The pointed last link of a toy dinosaur's tail swings freely from side to side, and children grab it to lift the toy.

Datum: the middle of its upright pivot, x forward.
- Pivot: steel pin, 2 x 14 mm, fixed in a ball of radius 5.1 mm with flats 4.9 mm above and below centre. A neck joins the ball to the link ahead.
- The link ahead ends in a flat face at x = 4.5. Meeting it must stop the swing at 45 to 50 degrees each way.
- Room behind the pivot: 100 mm.
- Load: a fist round this link holds the toy level. It weighs 4.4 N, with its centre of mass 167 mm ahead of the pivot.
- It gets stepped on, and must not end in a sharp point.

Needed: 200,000 a year.

A thin tail end that is stepped on should bend and not snap, which suits polypropylene. It is injection moulded as one hollow piece, with a slide that draws the core out forward.

Two round lugs of radius 4.2 mm, above and below the ball, turn on the pin in 2.25 mm holes. They clear the face ahead by 0.3 mm. Behind them the rim stands back to x = -1 with a half width of 7 mm, so its corner meets that face at 48 degrees.

Held level, the toy puts 4.4 x 167 = 735 N mm on the pivot. The lugs' walls lie about 12.4 mm apart, so each hole takes 59 N. On 2 x 1.65 mm that is 18 MPa, the highest load here and one to test.

The link tapers from a radius of 7 mm to 2.1 mm at its end, 67 mm behind the pivot, rises 4 mm, and has a rounded end and a small fin.

The model, in CadQuery:

```python
"""Tail tip. Its origin is the middle of its pivot, with Z up."""

import cadquery as cq

PIN_D = 2
LUG, BACK = 4.2, 1
TIP = [(LUG, 7, 0), (-8, 7, 0), (-30, 4.7, 1.5), (-67, 2.1, 4)]   # x, radius, rise
FIN = [(-25.5, 1.9, 5.5), (-25, 1.3, 9), (-17, 1, 6.4)]   # x, half width, z


def faceted(points):
    """A block with flat facets through the points and their mirror images across the middle."""
    right, left = [[(x, way * y, z) for x, y, z in points] for way in (-1, 1)]
    facets = [right, left] + [[right[i - 1], right[i], left[i], left[i - 1]] for i in range(len(points))]
    faces = [cq.Face.makeFromWires(cq.Wire.makePolygon(facet, close=True)) for facet in facets]
    return cq.Workplane(obj=cq.Solid.makeSolid(cq.Shell.makeShell(faces)))


def lug_plan(reach):
    """Seen from above: the round lug on the pivot and the sleeve behind its set-back rim."""
    base = cq.Workplane("XY", origin=(0, 0, -40))
    sleeve = base.moveTo((-100 - BACK) / 2, 0).rect(100 - BACK, 2 * reach).extrude(80)
    neck = (
        base.polyline([(0.6, LUG - 0.05), (-BACK - 1, LUG + 0.5), (-BACK - 1, -LUG - 0.5), (0.6, 0.05 - LUG)])
        .close()
        .extrude(80)
    )
    return sleeve.union(neck).union(base.circle(LUG).extrude(80))


def tip_core():
    """The room in the tail tip, open toward the knuckle."""
    sections = [
        cq.Wire.makeCircle(r, cq.Vector(x, 0, z), cq.Vector(1, 0, 0))
        for x, r, z in ((LUG + 2, 5.45, 0), (-6, 5.25, 0), (-28, 3.2, 1.35), (-59, 1, 3.45))
    ]
    return cq.Workplane(obj=cq.Solid.makeLoft(sections, True))


sections = [cq.Workplane("YZ", origin=(x, 0, rise)).circle(radius).val() for x, radius, rise in TIP]
pin = cq.Workplane("XY", origin=(0, 0, -9)).circle((PIN_D + 0.25) / 2).extrude(18)

result = (
    cq.Workplane(obj=cq.Solid.makeLoft(sections, True))
    .edges("<X")
    .fillet(1.5)
    .intersect(lug_plan(10))
    .union(faceted(FIN))
    .cut(tip_core())
    .cut(pin)
)
```
